Wanted: the straight member between two bearing eyes, in the linkage that keeps a robot's gripper level. The eyes' pins must be 1,090 mm apart. Each eye is a steel ring, 76 mm across and 46 mm wide, with a flat 30 mm from its pin's axis; the member is joined to that flat, centred, for good. The flat is 46 mm square.

It pushes and pulls with up to 1.8 kN, reversing at every cycle, and moves with the arm, so mass counts. Stretch shows directly as tilt of the carton. Painted parts in a dusty hall. 200 robots a year, one in each.

The two flats fix the length: 1,090 − 2 × 30 = 1,030 mm. A tube gives the most stiffness against buckling for its mass, and S355 welds well to the steel eyes. It needs only a saw cut at each end.

I choose 40 × 3 mm. On the 46 mm flat this leaves 3 mm all round for a fillet weld. Buckling is far away: π² × 210,000 × 60,000 / 1,090² is about 105 kN, against 1.8 kN. Stretch is 1,800 × 1,030 / (210,000 × 349) = 0.025 mm, too little to see at the carton. The tube weighs 2.8 kg.

The eyes close both ends, so a 3 mm hole in one wall, 60 mm from an end, lets hot air out during welding.

CAD program (OpenSCAD, mm):

```openscad
// Upper rod.

$fn = 96;

FOREARM = 1090;
EYE_FLAT = 30;

UPPER_TUBE = [40, 3, FOREARM - 2 * EYE_FLAT];  // diameter, wall, length
VENT = [0, 60];  // lets the air out in welding

eps = 0.1;

module rod_tube(diameter, wall, length) {
    difference() {
        cylinder(d = diameter, h = length);
        translate([0, 0, -eps])
            cylinder(d = diameter - 2 * wall, h = length + 2 * eps);

        // The vent goes through the wall on the -y side only.
        translate([VENT[0], 2 * wall - diameter / 2, VENT[1]])
            rotate([90, 0, 0])
                cylinder(d = 3, h = 2 * wall + eps);
    }
}

rod_tube(UPPER_TUBE[0], UPPER_TUBE[1], UPPER_TUBE[2]);
```
